Inside a nitrogen balancer a Ø50 steel plunger slides through a gland into a barrel with a honed Ø70 steel bore. We need the piston on the plunger's inner end; one per robot, 300 a year.

It guides that end in the bore and must not seal: gas at up to 350 bar has to stand equally on both sides, at plunger speeds of up to 0.21 m/s. It is also the last safeguard. If someone unpins a charged balancer, the piston must stop against the gland, Ø50 inside, and hold about 50 kN.

From the plunger's shoulder as datum, its end has a pilot of Ø42.97, 5 mm long, then a 3 mm relief and an M42 x 1.5 thread up to 18 mm. The plunger is hollow, and its bore must stay open. There is a little oil in the barrel. Once closed, it should not need opening for years.

The piston slides on honed steel with little oil, so it is phosphor bronze, turned to Ø69.88 for 0.12 mm of play in the bore. It is 18 mm long, flush with the plunger's end.

A thread does not centre well, so the first 6 mm of the bore is a plain Ø43 seat on the pilot, and the M42 x 1.5 thread behind it only clamps. About 10 mm of thread engages. At 50 kN its shear is roughly 50,000 / (π x 42 x 10 / 2) = 76 MPa, which the bronze can carry. That is the steady push alone. With the robot's arm upright the piston stands about 2 mm from the gland, but with the arm leant right forward it stands 108 mm away, and 50 kN over that way is up to 5.4 kJ. The sum covers neither that blow nor the 0.1 kJ from upright, so the thread can't be counted on to stop a balancer that is unpinned charged, and the piston as drawn misses that need. To meet it, the balancer needs a catch that takes 5.4 kJ. Until it has one, the gas must be let out before either pin is drawn, and a warning plate at each pin must say so.

Four Ø5 holes on a 58 mm circle let the gas through. The annulus behind the piston is 1885 mm² and the holes are 79 mm², so at 0.21 m/s the gas passes at about 5 m/s. That is too slow to build up a pressure difference that matters. The same holes take a pin spanner for tightening, so the piston needs no flats. Nothing in its shape keeps it from working loose over the years, and the last safeguard would go with it, so it is screwed hard against the shoulder with high-strength thread locker on clean, dry threads.

CAD program (OpenSCAD, mm):

```openscad
// Piston.

$fn = 192;

LEAD_IN = 0.8;  // chamfer at the outer edges
BORE_LEAD_IN = 0.5;  // chamfer at the mouths of the bore
PLAY = 0.06;
BARREL_BORE = 70;
PISTON_THICK = 18;
PISTON_PILOT = [43, 5];  // diameter, length
PISTON_THREAD = [42, 1.5];  // diameter, pitch
GAS_PASSAGE = 5;
GAS_PASSAGES = 4;
eps = 0.01;

module piston_body() {
    r = BARREL_BORE / 2 - PLAY;
    pilot_r = PISTON_PILOT[0] / 2;
    pilot_end = PISTON_PILOT[1] + 1;
    thread_r = PISTON_THREAD[0] / 2;

    rotate_extrude()
        polygon([
            // outside
            [r - LEAD_IN, 0],
            [r, LEAD_IN],
            [r, PISTON_THICK - LEAD_IN],
            [r - LEAD_IN, PISTON_THICK],
            // bore
            [thread_r + BORE_LEAD_IN, PISTON_THICK],
            [thread_r, PISTON_THICK - BORE_LEAD_IN],
            [thread_r, pilot_end],
            [pilot_r, pilot_end],
            [pilot_r, BORE_LEAD_IN],
            [pilot_r + BORE_LEAD_IN, 0]
        ]);
}

module gas_passages() {
    for (k = [0 : GAS_PASSAGES - 1])
        rotate([0, 0, 360 * k / GAS_PASSAGES])
            translate([(BARREL_BORE - 12) / 2, 0, -eps])
                cylinder(d = GAS_PASSAGE, h = PISTON_THICK + 2 * eps);
}

difference() {
    piston_body();
    gas_passages();
}
```
